On the end of a gripper jaw, a small spindle sets the position of a switch cam. This part holds the spindle in place and keeps its setting. The datum is the spindle's axis on the jaw's end face.

- Spindle: M2.5 socket screw, head 4.5 mm across and 2.5 high, resting on the jaw. It is turned from outside with a 2 mm key.
- The setting must survive vibration, using an O-ring 2.5 × 1 mm on the head.
- Jaw: two M2 threads, 4.2 mm to each side, 4.5 deep.
- Room: the closed jaw sits 1 mm inside its guide, so stay within 13.9 mm of width, 3.6 mm below the axis and 4.3 above. Stand out 5 mm at most, without the screws' heads.
- Jaw movement: 8 mm in 0.05 s. Dry shop air.
- 1,200 a year.

The spindle's head must turn but not travel, so the block is a cap over it. It is milled from C45 flat bar in two set-ups and zinc plated against rust.

A counterbore 4.6 mm across and 3.25 deep takes the 2.5 mm head. The 0.75 mm left over squeezes the 1 mm O-ring by 25%, and its friction holds the setting. A 2.5 mm hole lets the key through.

The block is 12 × 5.7 mm, inside the guide's mouth, and 4 mm thick, which leaves 0.75 mm over the counterbore. Two 2.2 mm holes, 8.4 mm apart, pass the M2 screws, with 0.8 mm of metal between each hole and the counterbore.

The part in CadQuery (millimetres):

```python
"""Cam block. Stands on the face that meets the jaw. It holds the spindle's head, and squeezes the friction ring that keeps the setting."""

import cadquery as cq

MOUTH = 0.2  # chamfer round the face away from the jaw
BLOCK_W, BLOCK_H, BLOCK_T, BLOCK_CORNER = 12, 5.7, 4, 0.8
BLOCK_SPAN = 8.4
BLOCK_HOLE = 2.2
SPINDLE_SEAT_D = 4.6
SPINDLE_SEAT_DEPTH = 3.25
KEY_HOLE = 2.5


block = (
    cq.Workplane("XY")
    .box(BLOCK_W, BLOCK_H, BLOCK_T, centered=(True, True, False))
    .edges("|Z")
    .fillet(BLOCK_CORNER)
    .faces(">Z")
    .edges()
    .chamfer(MOUTH)
    .faces("<Z")
    .workplane(origin=(0, 0, 0))
    .cboreHole(KEY_HOLE, SPINDLE_SEAT_D, SPINDLE_SEAT_DEPTH)
    .faces("<Z")
    .workplane(origin=(0, 0, 0))
    .rarray(BLOCK_SPAN, 1, 2, 1)
    .hole(BLOCK_HOLE)
)

result = block
```
